This panel closes one flat side of a drone's electronics bay, between two level plates 3 mm thick with their inner faces 60 mm apart; it keeps out ash and rain and carries no load. From the middle of the wall's outer face, a 50 mm arm tube passes square through it, a rubber ring on that tube presses its lip on the face along a 59 mm circle, and each plate has slots 12.3 by 2.8 mm centred 35 mm to either side and 1.25 mm behind the face. The neighbouring walls, 2.5 mm thick, turn inward by 20° at corners 96 mm apart, where foam cords seal from inside; 200 panels are needed a year.

The panel only has to fill an opening and give a rubber lip a smooth face, so a flat sheet is enough. Phenolic laminate, 2.5 mm thick, is light, and a loose wire cannot short on it. It is laser cut with no forming.

- Four tabs, 12 mm wide, enter the slots and locate it without screws. It measures 65.6 mm over the tabs, so they end 0.2 mm inside the plates' outer faces.
- The body is 94.9 mm wide. At a 20° corner, square-cut edges would collide on the inside, so each end stops 0.5 mm short and the foam cord covers the gap.
- The hole is 50.8 mm, which clears the tube by 0.4 mm all round and leaves 4.1 mm of face inside the lip's circle. Above and below it 4.6 mm of sheet remains.

The part in OpenSCAD (millimetres):

```openscad
// Flank panel.

$fn = 96;

PLATE_T = 3;
FRAME_GAP = 60;
FLANK_X = 272;
FLANK_HALF = 48;
CORNER_R = 330;    // the wall that a slanted arm passes: its distance,
CORNER_OUT = 32;   // and its end beside the arm
PANEL_T = 2.5;
TAB_W = 12;
PANEL_GAP = 0.2;
TUBE_D = 50;
eps = 0.01;

function beside_arm(r, across, degrees) =
    [r * cos(degrees) - across * sin(degrees), r * sin(degrees) + across * cos(degrees)];

CORNER_B = beside_arm(CORNER_R, -CORNER_OUT, 60);
WALL_L = 2 * FLANK_HALF;

// The angle that the wall turns by at either end of the flank
turn = atan2(FLANK_X - CORNER_B[0], CORNER_B[1] - FLANK_HALF);

// How far a panel stops short of a corner, so that its inner edge meets the next panel's.
trim = PANEL_T * tan(turn / 2) + PANEL_GAP / 2;

WALL_TABS = [-35, 35];

module panel() {
    difference() {
        linear_extrude(PANEL_T)
            union() {
                square([WALL_L - 2 * trim, FRAME_GAP], center = true);
                for (x = WALL_TABS)
                    translate([x, 0])
                        square([TAB_W, FRAME_GAP + 2 * PLATE_T - 0.4], center = true);
            }
        translate([0, 0, -eps])
            cylinder(d = TUBE_D + 0.8, h = PANEL_T + 2 * eps);
    }
}

panel();
```
